Design the door that closes the battery box under a toy quadcopter and cannot be opened without a tool. Measure from the craft's centre, y toward the tail, and upward from the box's lower face. The opening starts at y = -13.8 and is 21.4 mm wide, with its front corners rounded by 0.5 mm; from y = -11.8 it has a seat 22 mm wide. Behind y = 11 the seat covers the whole box, 24 mm wide, with a tail of 19.4 mm radius. The seat is 1.1 mm deep. Two ledges stand on the front wall at x = ±6, each 3 mm wide, 0.8 long and 0.9 thick, with free room above them. Two bosses with 1.1 mm holes end at the seat, at (±10.3, 14.1). A 6.5 g cell rests on the door through soft foam. The tool opens one way, without slides, and 200,000 doors are needed a year.

The load is only a light cell and some foam, so the door can be a flat ABS plate, injection moulded 1.1 mm thick to lie flush in its seat. It keeps 0.1 mm of play along its sides. Its two front corners are rounded by 0.5 mm like those of the opening, so that the play runs on round them. Square corners would touch the rounded corners of the opening and, with the draft of the walls, overlap them by about 0.02 mm at the door's upper face.

Four screws would cost the line time. Instead, two tabs at the front, 3 mm wide and 0.9 mm thick, lie over the ledges with 0.6 mm of overlap. The door goes in at a slant, hooks on and swings shut. Two screws through 1.6 mm holes then hold the tail, which is what keeps fingers out.

Under each tab the plate is notched round the ledge, with 0.1 mm at each side and 0.05 mm above it. The notch also lets a blade of the mould rise under the tab, so the hook needs no slide. The tab's front edge has a 0.3 mm chamfer for the swing.

The model, in CadQuery:

```python
"""Battery door. Its two tabs go in over the ledges, it swings shut, and two screws hold its tail. The box's lower face is at z = 6.5."""

import math
import cadquery as cq

WALL = 1.0
DRAFT = 0.7
PLAY = 0.1                  # a side, in running fits
LEAD_IN = 0.3
CLEAR_D = 1.6
BAY_Z = 6.5
BAY_W = 12
BAY_ROUND = 1.0
BAY_R = 19.4                                    # radius of the box's tail
ROOM_W = 10.7
ROOM_FRONT = -13.8
ROOM_ROUND = 0.5                                # front corners of the opening, and of the door in it
REBATE, DOOR_T, DOOR_STEP = 0.3, 1.1, 11        # behind the step the door covers the rim
TAB_X, TAB_W, TAB_T, LEDGE_L, LEDGE_T = 6, 3, 0.9, 0.8, 0.9     # two tabs of the door lie on ledges of the front wall
DOOR_SCREWS = [(way * 10.3, 14.1) for way in (-1, 1)]


def slab(x0, x1, y0, y1, root, tip, draft=DRAFT):
    """A rib or a blade of the mould, of this plan at its root, with draft toward its tip."""
    return (
        cq.Workplane("XY", origin=((x0 + x1) / 2, (y0 + y1) / 2, root))
        .rect(abs(x1 - x0), abs(y1 - y0))
        .extrude(tip - root, taper=draft)
    )


def under_tab(x):
    """The notch of the door round a ledge."""
    half = TAB_W / 2 + PLAY
    return slab(x - half, x + half, ROOM_FRONT - WALL, ROOM_FRONT + LEDGE_L + 2 * PLAY, BAY_Z, BAY_Z + LEDGE_T + PLAY / 2)


def panel(half, start):
    """The door in front of the step, from start to a little under the tail."""
    length = DOOR_STEP + WALL - start
    return cq.Workplane("XY", origin=(0, start, BAY_Z)).box(2 * half, length, DOOR_T, centered=(True, False, False))


front, root = ROOM_FRONT + 2 * PLAY, BAY_Z + LEDGE_T + PLAY / 2
half, r = BAY_W - PLAY, BAY_R - PLAY
rear = math.sqrt(r * r - half * half)

door = (
    cq.Workplane("XY", origin=(0, 0, BAY_Z))
    .moveTo(-half, rear)
    .lineTo(-half, DOOR_STEP + PLAY)
    .lineTo(half, DOOR_STEP + PLAY)
    .lineTo(half, rear)
    .threePointArc((0, r), (-half, rear))
    .close()
    .extrude(DOOR_T)
    .edges("|Z").edges(">Y").fillet(BAY_ROUND)
)
door = door.union(panel(ROOM_W - PLAY, front).edges("|Z").edges("<Y").fillet(ROOM_ROUND))
door = door.union(panel(ROOM_W + REBATE - PLAY, front + 2 * WALL))
door = door.cut(
    cq.Workplane("XY", origin=(0, 0, BAY_Z)).pushPoints(DOOR_SCREWS).circle(CLEAR_D / 2).extrude(DOOR_T)
)

for x in (-TAB_X, TAB_X):
    tab = (
        cq.Workplane("YZ", origin=(x, 0, 0))
        .polyline([
            (front, root), (front + 3 * WALL, root), (front + 2 * WALL, root + TAB_T),
            (front + LEAD_IN, root + TAB_T), (front, root + TAB_T - LEAD_IN),
        ])
        .close()
        .extrude(TAB_W / 2, both=True)
    )
    door = door.union(tab).cut(under_tab(x))

result = door
```
